This part pushes snow ahead of a tracked machine that is 950 wide over its tracks. It must clear that path and pass a gate of 1,100.

Datum: the lift pivot, 161 above the ground; y rearward, z up, x from the centre. These seats meet your back face, with M8 bolts:
- x ±335, y -288, z -58, seat at 43 degrees to the ground
- x ±335, y -207, z 123, seat at 82 degrees
- x 0, y -236, z 15 and y -227, z 38.5, seat at 69 degrees

From this pose the linkage swings 7.6 degrees up and 17.7 down. The edge must reach the ground and lift at least 100 above it.

Load: 1,100 N rearward along the edge, with 20 kg of snow. Salt, grit, kerbs. One per machine, 400 a year.

The three seat angles suggest the shape: three flats of 101 mm at 43, 69 and 82 degrees, which roll the snow upward. Two shallow folds on a press brake make them, where a smooth curve would need rolling.

The width is 968, so each track has 9 to spare. The edge lies at y -327, z -90. It swings from 24 below the ground to 115 above, which leaves travel for wear and dips.

The sheet is 3 mm S355. If the whole push stood square to the lowest flat, the first fold would see 1,100 N × 101 mm = 111 N m. Over 968 × 3²/6 = 1,452 mm³ that is 77 MPa. A kerb struck by one corner is harsher and must be tried.

An 18 mm lip folded back stiffens the top edge. Six 9 mm holes take the bolts. There is no separate wear strip, so the edge itself wears, under its powder coat.

The part in CadQuery (millimetres):

```python
"""Snow blade.

Drawn at its place in the machine: z counts from the ground, and the lift pivot lies at y -440, z 161.
"""

import math
import cadquery as cq

SIDES = (1, -1)  # left, right
CLEAR = {3: 3.4, 4: 4.5, 5: 5.5, 6: 6.6, 8: 9, 10: 11, 12: 12.5, 20: 20.5}  # holes for screws


def reach(start, length, angle):
    """The point at that length from start; the angle is counted from the first axis toward the second."""
    return (start[0] + length * math.cos(math.radians(angle)), start[1] + length * math.sin(math.radians(angle)))


def bearing_to(a, b):
    return math.degrees(math.atan2(b[1] - a[1], b[0] - a[0]))


BLADE_W, BLADE_T, BLADE_EDGE, BLADE_FLAT, BLADE_ANGLES, BLADE_LIP = 968, 3, (-767, 71), 101, (43, 69, 82), 18
BLADE_BOLT_X, BLADE_MIDDLE_BOLTS = 335, (40, 65)


def strip(points, t, width):
    """A folded sheet, centred on x: points are the corners of one face, the metal lies to their left, t is also the inner radius."""
    ways = [bearing_to(a, b) for a, b in zip(points, points[1:])]
    far = [reach(points[0], t, ways[0] + 90)]
    bends = []
    for p, a, b in zip(points[1:], ways, ways[1:]):
        turn = (b - a + 180) % 360 - 180
        q = reach(p, t / math.cos(math.radians(turn / 2)), a + turn / 2 + 90)
        far.append(q)
        bends += [(p, 2 * t if turn > 0 else t), (q, t if turn > 0 else 2 * t)]
    far.append(reach(points[-1], t, ways[-1] + 90))

    sheet = cq.Workplane("YZ").polyline(points + far[::-1]).close().extrude(width / 2, both=True)
    for corner, radius in bends:
        sheet = sheet.edges(cq.selectors.NearestToPointSelector((0, *corner))).fillet(radius)
    return sheet


def on_blade(flat, along):
    """A point on flat 0, 1 or 2 of the blade, counted from its edge."""
    p = BLADE_EDGE
    for angle in BLADE_ANGLES[:flat]:
        p = reach(p, BLADE_FLAT, angle)
    return reach(p, along, BLADE_ANGLES[flat])


def blade_plane(flat, along, x=0):
    """Its z points out of the blade's face, its y up the flat."""
    return cq.Plane(
        origin=(x, *on_blade(flat, along)),
        xDir=(1, 0, 0),
        normal=(0, *reach((0, 0), 1, BLADE_ANGLES[flat] + 90)),
    )


ARM_BOLTS = [(flat, BLADE_FLAT / 2, s * BLADE_BOLT_X) for s in SIDES for flat in (0, 2)]

top = on_blade(2, BLADE_FLAT)
blade = strip(
    [reach(top, BLADE_LIP, BLADE_ANGLES[2] - 90), top, on_blade(2, 0), on_blade(1, 0), BLADE_EDGE],
    BLADE_T,
    BLADE_W,
)
for flat, along, x in ARM_BOLTS + [(1, along, 0) for along in BLADE_MIDDLE_BOLTS]:
    blade = blade.cut(cq.Workplane(blade_plane(flat, along, x)).circle(CLEAR[8] / 2).extrude(-BLADE_T))

result = blade
```
